- Back half of a child's toy remote; 100,000 a year.
- Datum: middle of the bottom edge on the joint plane, y up, z toward the buttons.
- Front half: 96 wide, 87 high, top a 48 radius arch, bottom corners R9. Its edge is rebated to 1.0 thick, 1.7 deep. Screw bosses (2.3 screws) end at z 0 at (±38.5, 9.5), (±35, 53). It has the other half of the aerial's collar, 8.0 across, up to y 96.
- Two AA cells side by side, centred on y 23.5. Door 58.4 x 32.2 x 1.6, hooked at -x, its 2.3 screw at x 33.6.
- Cell contacts: 0.25 sheet, plates 12 high, barbed edges; two solder tags, 2.4 wide, go through the bay roof at +x.
- Circuit board: back at z 3.5; buttons round (0, 50) at 16 pitch, pushed hard.
- Aerial tube, 5.0 across, on x 0 from y 86.5 up; its 1 mm wire reaches down to y 72.
- Slide switch 8.8 x 4.4 at (20.6, 76.2), its length sloping 29° down toward +x, pushed along its length.
- Depth limit: z -19. Drops from 850 mm.

One ABS moulding does it all: back, cell bay, screw wells and supports. The walls are 2.2 mm, with 0.6° of draft and a 6 mm round at the back for small hands.

The cells set the depth. With the back at z -15, door, cells and bay roof stack up to z 3.45, just under the board at 3.5. A shallower shell would push the bay into the board.

A lip 1.5 high enters the front's rebate with 0.15 mm of play and lines up the halves. The screws go in from the back; their heads sit deep in wells on 2 mm floors.

Pushed buttons would bend the board, so a rib at y 34 and a post at y 58 rise to its back. Two cheeks beside the switch take the thumb's push off its solder joints. Half a collar at the top seats the aerial tube.

The contacts' barbs bite in grooves in the bay's end walls, so no fasteners are needed there.

The model, in CadQuery:

```python
"""Handset rear. Its cells lie in one layer, the inner one."""

import math
import cadquery as cq

LEFT, RIGHT = 1, -1
SIDES = (LEFT, RIGHT)
DRAFT, FINE_DRAFT = 1, 0.6
RUN = 0.2  # play of moulded running fits
SCREW_D = 2.3
PILOT_D = 1.9
CLEAR_D = 2.5
HEAD_ROOM_D = 4.8
WELL_D = 7.6
WALL = 2.2
RIM, LIP_GAP, LIP_H = 1, 0.15, 1.5  # stepped joint of the handset
GLUE_GAP = 0.05
OVERRUN = 0.5


def step(point, distance, angle):
    return point[0] + distance * math.cos(math.radians(angle)), point[1] + distance * math.sin(math.radians(angle))


CELL_PITCH = 14.6
CELL_Z = 9
BAY_L, BAY_W, BAY_WALL = 56.2, 30, 2
BAY_ROUND, BAY_EDGE = 1, 2.5  # inside and outside corners
DIVIDER_X, DIVIDER_T, DIVIDER_H = (6, 20), 1.4, 4.2  # ribs between the two rows of cells
DOOR_L, DOOR_W, DOOR_T, DOOR_SCREW_X, DOOR_CUP_H, DOOR_TAB_W, DOOR_TAB_T, DOOR_TAB_REACH = 58.4, 32.2, 1.6, 33.6, 3.4, 8, 1.7, 2.4
DOOR_SCREW_L = 12
DOOR_SCREW_Z = 2
SHANK_L = 6.8
DOOR_BOSS_D = 5.4
GROOVE_U, GROOVE_W, LAND_W = (-1, 0.25), 8.6, 4.4  # back and front of a groove, from the land that a contact lies on; its width
RAIL_T, PIP_GAP = 1.4, 6.2  # the rails beside a plus contact let a cell's pip reach it, but not its flat end
STOP_U, STOP_W, STOP_Z = 4, 2.5, 6  # a stop beside each leaf takes the cell's blow in a fall: its height over the land, its width, and where its ramp begins
TAG_W = 2.4
TAG_SLOT = 1
HANDSET_W, HANDSET_H, HANDSET_T, HANDSET_CORNER, HANDSET_EDGE = 96, 87, 30, 9, 6
ARCH = (0, HANDSET_H - HANDSET_W / 2)
BUTTON_PITCH = 16
BUTTON_Y = 50
COLLAR_D = 8
COLLAR_H = 9
SLEEVE_D = 5
NUB_ANGLE, NUB_R, NUB_Z, NUB_W, NUB_T, NUB_TRAVEL = 61, 42.5, 1.3, 2.8, 2, 2  # power switch on the right shoulder
HANDSET_BAY = (0, 23.5, -HANDSET_T / 2)
HANDSET_SCREWS = [(s * x, y) for x, y in ((38.5, 9.5), (35, 53)) for s in SIDES]
SENDER_Z = 3.5
WIRE_D = 1
WIRE_Y = 72
NUB_BODY = (8.8, 4.4)


def belt(circles, grow=0.0, z=0.0):
    """The outline that runs anticlockwise round circles (x, y, r)."""
    circles = [(x, y, r + grow) for x, y, r in circles]
    pairs = list(zip(circles, circles[1:] + circles[:1]))
    normals = [math.degrees(math.atan2(b[1] - a[1], b[0] - a[0]) - math.acos((a[2] - b[2]) / math.dist(a[:2], b[:2]))) for a, b in pairs]
    path = cq.Workplane(origin=(0, 0, z)).moveTo(*step(circles[0], circles[0][2], normals[-1]))
    for (a, b), before, after in zip(pairs, normals[-1:] + normals, normals):
        turn = (after - before) % 360
        path = path.threePointArc(step(a, a[2], before + turn / 2), step(a, a[2], after)).lineTo(*step(b, b[2], after))
    return path.close().val()


def drafted(circles, z0, z1, grow=0.0, draft=DRAFT):
    """That outline raised from z0 to z1, narrowing by the draft."""
    less = abs(z1 - z0) * math.tan(math.radians(draft))
    return cq.Workplane(obj=cq.Solid.makeLoft([belt(circles, grow, z0), belt(circles, grow - less, z1)], True))


def round_top(solid, radius):
    return solid.faces(">Z").edges().fillet(radius)


def oblong(x0, x1, y0, y1, r):
    return [(x1 - r, y0 + r, r), (x1 - r, y1 - r, r), (x0 + r, y1 - r, r), (x0 + r, y0 + r, r)]


def block(x0, x1, y0, y1, z0, z1):
    corner = (min(x0, x1), min(y0, y1), min(z0, z1))
    return cq.Workplane(origin=corner).box(abs(x1 - x0), abs(y1 - y0), abs(z1 - z0), centered=False)


def pin(at, d, z0, z1, draft=0.0):
    """A round post or core pin, d across at z0, narrowing toward z1."""
    h, start, way = abs(z1 - z0), cq.Vector(*at, z0), cq.Vector(0, 0, math.copysign(1, z1 - z0))
    if draft:
        return cq.Workplane(obj=cq.Solid.makeCone(d / 2, d / 2 - h * math.tan(math.radians(draft)), h, start, way))
    return cq.Workplane(obj=cq.Solid.makeCylinder(d / 2, h, start, way))


def lead_in(at, d, z, way, size=0.3):
    """The chamfer at the mouth z of a hole that runs along way."""
    return cq.Workplane(obj=cq.Solid.makeCone(d / 2 + size, d / 2 - 0.1, size + 0.1, cq.Vector(*at, z), cq.Vector(0, 0, way)))


def pilot(at, mouth, floor, d=PILOT_D):
    return pin(at, d + 0.05, mouth, floor, FINE_DRAFT).add(lead_in(at, d, mouth, math.copysign(1, floor - mouth)))


def screw_well(at, outside, top, hole=CLEAR_D):
    """A counterbore from the outside that leaves a floor of 2 under the screw's head."""
    return pin(at, HEAD_ROOM_D, top - 2, outside - 1, -FINE_DRAFT).add(pin(at, hole, top - 2, top + 1))


def bay_spread(from_roof):
    """How far the draft has opened each wall."""
    return from_roof * math.tan(math.radians(FINE_DRAFT))


BAY_DEPTH = CELL_Z + CELL_PITCH / 2 + 0.15
BAY = oblong(-BAY_L / 2, BAY_L / 2, -BAY_W / 2, BAY_W / 2, 1)
DOOR = oblong(-DOOR_L / 2, DOOR_L / 2, -DOOR_W / 2, DOOR_W / 2, 1.5)
DOOR_LUG = [(DOOR_L / 2 - 4, -11, 2), (DOOR_SCREW_X - 1.4, -8, 2), (DOOR_SCREW_X, 0, WELL_D / 2), (DOOR_SCREW_X - 1.4, 8, 2), (DOOR_L / 2 - 4, 11, 2)]
DOOR_HINGE_X = -BAY_L / 2 - BAY_WALL - 0.3
DOOR_THREAD_Z = (DOOR_SCREW_Z + SHANK_L + 0.1, DOOR_SCREW_Z + DOOR_SCREW_L + 0.6)
ROWS_Y = (-CELL_PITCH / 2, CELL_PITCH / 2)


def bay_box():
    """Rounded at its roof, and filleted to the floor but for the place where the door's tab hooks."""
    top = BAY_DEPTH + BAY_WALL
    box = round_top(drafted(BAY, top, 1, BAY_WALL, -FINE_DRAFT), BAY_EDGE)
    box = box.union(drafted(BAY, WALL, 1, BAY_WALL + bay_spread(top) + BAY_ROUND + 0.1, 0))
    foot = box.faces("|Z").faces(">Z[-2]").val().innerWires()[0]
    hook = block(DOOR_HINGE_X - DOOR_TAB_REACH, DOOR_HINGE_X, -DOOR_TAB_W / 2 - RUN, DOOR_TAB_W / 2 + RUN, WALL, WALL + BAY_ROUND)
    return box.newObject(foot.Edges()).fillet(BAY_ROUND).cut(hook)


def door_lug():
    return drafted(DOOR_LUG, 1, DOOR_CUP_H + BAY_WALL, BAY_WALL)


def bay_walls():
    boss = [(DOOR_SCREW_X, 0, DOOR_BOSS_D / 2), (BAY_L / 2 + 1, 0, 1.2)]
    return bay_box().add(door_lug()).add(drafted(boss, DOOR_CUP_H, DOOR_THREAD_Z[1] + 1.2, 0, FINE_DRAFT))


def dividers(z, way):
    ribs = cq.Workplane()
    for s in SIDES:
        ribs.add(drafted(oblong(*sorted(s * x for x in DIVIDER_X), -DIVIDER_T / 2, DIVIDER_T / 2, 0.5), z, z + way * DIVIDER_H))
    return ribs


def cell_stops(depth):
    """In the two corners where the cells' flat ends lie, from the roof past the cells' axis, with a ramp toward the door."""
    x, y = BAY_L / 2, BAY_W / 2
    below_ramp = (
        cq.Workplane("XZ")
        .polyline([(x - STOP_U - 1, STOP_Z + 1), (x + 1, STOP_Z - STOP_U - 1), (x + 1, -1), (x - STOP_U - 1, -1)])
        .close()
        .extrude(-BAY_W)
    )
    stop = drafted(oblong(x - STOP_U, x, y - STOP_W, y + 2, 0.5), depth, 0, 0, FINE_DRAFT).cut(below_ramp)
    return stop.add(stop.rotate((0, 0, 0), (0, 0, 1), 180))


def tab_window():
    return block(DOOR_HINGE_X - 0.4, -BAY_L / 2 + 1, -DOOR_TAB_W / 2 - RUN, DOOR_TAB_W / 2 + RUN, -1, WALL + DOOR_TAB_T + 1)


def contact_grooves():
    """A T-groove for each terminal at +x and one for the links at -x."""
    cuts = cq.Workplane()
    for end, y, more in [(1, y, 0) for y in ROWS_Y] + [(-1, 0, CELL_PITCH)]:

        def across(back, front, y, w, r):
            return oblong(*sorted(end * (BAY_L / 2 - u) for u in (back, front)), y - w / 2, y + w / 2, r)

        def slot(back, front, w):
            return drafted(across(back, front, y, w + more, 0.05), BAY_DEPTH, 1, 0, -FINE_DRAFT)

        groove = slot(*GROOVE_U, GROOVE_W)
        for row in ROWS_Y:
            groove = groove.cut(drafted(across(-3, 0, row, LAND_W, 0.4), BAY_DEPTH, 1, 0, FINE_DRAFT))
        cuts.add(slot(GROOVE_U[1] / 2, RAIL_T + 1, PIP_GAP)).add(groove)
    return cuts


def bay_hollows():
    """The room for the cells, the door's rebate, tab window and screw seat, and the ways for contacts and tags."""
    screw, end = (DOOR_SCREW_X, 0), BAY_L / 2 - RAIL_T
    room = round_top(drafted(oblong(-end, end, -BAY_W / 2, BAY_W / 2, BAY_ROUND + 0.2), BAY_DEPTH, -1, 0, -FINE_DRAFT), BAY_ROUND)
    hollows = (
        room.cut(dividers(BAY_DEPTH, -1))
        .cut(cell_stops(BAY_DEPTH))
        .add(drafted(DOOR, DOOR_T, -1, RUN, 0))
        .add(drafted(DOOR_LUG, DOOR_T, -1, RUN, 0))
        .add(pin(screw, WELL_D + 2 * RUN, DOOR_CUP_H, 0))
        .add(pin(screw, SCREW_D + 0.5, DOOR_THREAD_Z[0], 0, -FINE_DRAFT))
        .add(pilot(screw, *DOOR_THREAD_Z))
        .add(tab_window())
        .add(contact_grooves())
    )
    half = (TAG_W + RUN) / 2
    for y in ROWS_Y:
        hollows.add(block(BAY_L / 2 - TAG_SLOT, BAY_L / 2, y - half, y + half, BAY_DEPTH - 0.5, BAY_DEPTH + BAY_WALL + 0.5))
    return hollows


_foot = HANDSET_W / 2 - HANDSET_CORNER
HANDSET = [(_foot, HANDSET_CORNER, HANDSET_CORNER), (*ARCH, HANDSET_W / 2), (-_foot, HANDSET_CORNER, HANDSET_CORNER)]
SLEEVE_SEAT = HANDSET_H - 0.5
NUB = step(ARCH, NUB_R, NUB_ANGLE)


def handset_body(inset=0.0):
    """The rear half as a solid, with rounded edges."""
    solid = drafted(HANDSET, 0, inset - HANDSET_T / 2, -inset, FINE_DRAFT)
    return solid.faces("<Z").edges().fillet(HANDSET_EDGE - inset)


def along_antenna(d, y0, y1):
    return cq.Workplane("XZ", origin=(0, y0, 0)).circle(d / 2).extrude(y0 - y1)


def nub_place(part):
    return part.rotate((0, 0, 0), (0, 0, 1), NUB_ANGLE - 90).translate((*NUB, NUB_Z))


def nub_slot():
    half = NUB_TRAVEL / 2 + NUB_W / 2 + OVERRUN
    return nub_place(block(-half, half, 0, 12, -NUB_Z, NUB_T / 2 + OVERRUN))


def antenna_bore():
    sleeve = along_antenna(SLEEVE_D + 2 * GLUE_GAP, SLEEVE_SEAT, HANDSET_H + COLLAR_H + 1)
    return sleeve.add(along_antenna(WIRE_D + 0.1, WIRE_Y, HANDSET_H))


def half_collar():
    collar = along_antenna(COLLAR_D, HANDSET_H - RIM, HANDSET_H + COLLAR_H)
    return collar.faces(">Y").edges().fillet(0.8).intersect(block(-9, 9, 0, 200, 0, -9))


back = -HANDSET_T / 2
lip = (
    drafted(HANDSET, 0, LIP_H, -RIM - LIP_GAP)
    .cut(nub_slot())
    .cut(block(-COLLAR_D / 2 - RUN, COLLAR_D / 2 + RUN, ARCH[1], 200, 0, 9))
)
shell = (
    handset_body()
    .union(half_collar())
    .union(lip)
    .cut(handset_body(WALL).add(drafted(HANDSET, 0, LIP_H, -WALL, -DRAFT)))
)

walls = bay_walls().translate(HANDSET_BAY)
for at in HANDSET_SCREWS:
    walls.add(pin(at, WELL_D, 0, back + 1.6, -FINE_DRAFT))
shell = shell.union(walls)

# a rib and a post take the push of the buttons
rib_y = BUTTON_Y - BUTTON_PITCH
rib = block(-8, 8, rib_y - 0.7, rib_y + 0.7, back + BAY_DEPTH + 0.5, SENDER_Z)
post = pin((0, BUTTON_Y + BUTTON_PITCH / 2), 3, SENDER_Z, back + 1, -FINE_DRAFT)
shell = shell.union(rib.add(post))

# a saddle carries the antenna's foot, and two cheeks take the thumb's push on the switch
supports = drafted(oblong(-2, 2, WIRE_Y + 4, WIRE_Y + 5.4, 0.3), 0, back + 1, 0, -FINE_DRAFT)
within = handset_body(RIM).union(drafted(HANDSET, 0, LIP_H, -RIM - 0.4))
for s in SIDES:
    cheek = oblong(*sorted(s * (NUB_BODY[0] / 2 + u) for u in (0.1, 1.3)), -NUB_BODY[1] / 2, 3.6, 0.3)
    supports.add(nub_place(drafted(cheek, 0, back - NUB_Z, 0, -FINE_DRAFT)).intersect(within))
shell = shell.union(supports)

shell = shell.cut(bay_hollows().translate(HANDSET_BAY))
bores = antenna_bore()
for at in HANDSET_SCREWS:
    bores.add(screw_well(at, back, 0))

result = shell.cut(bores)
```
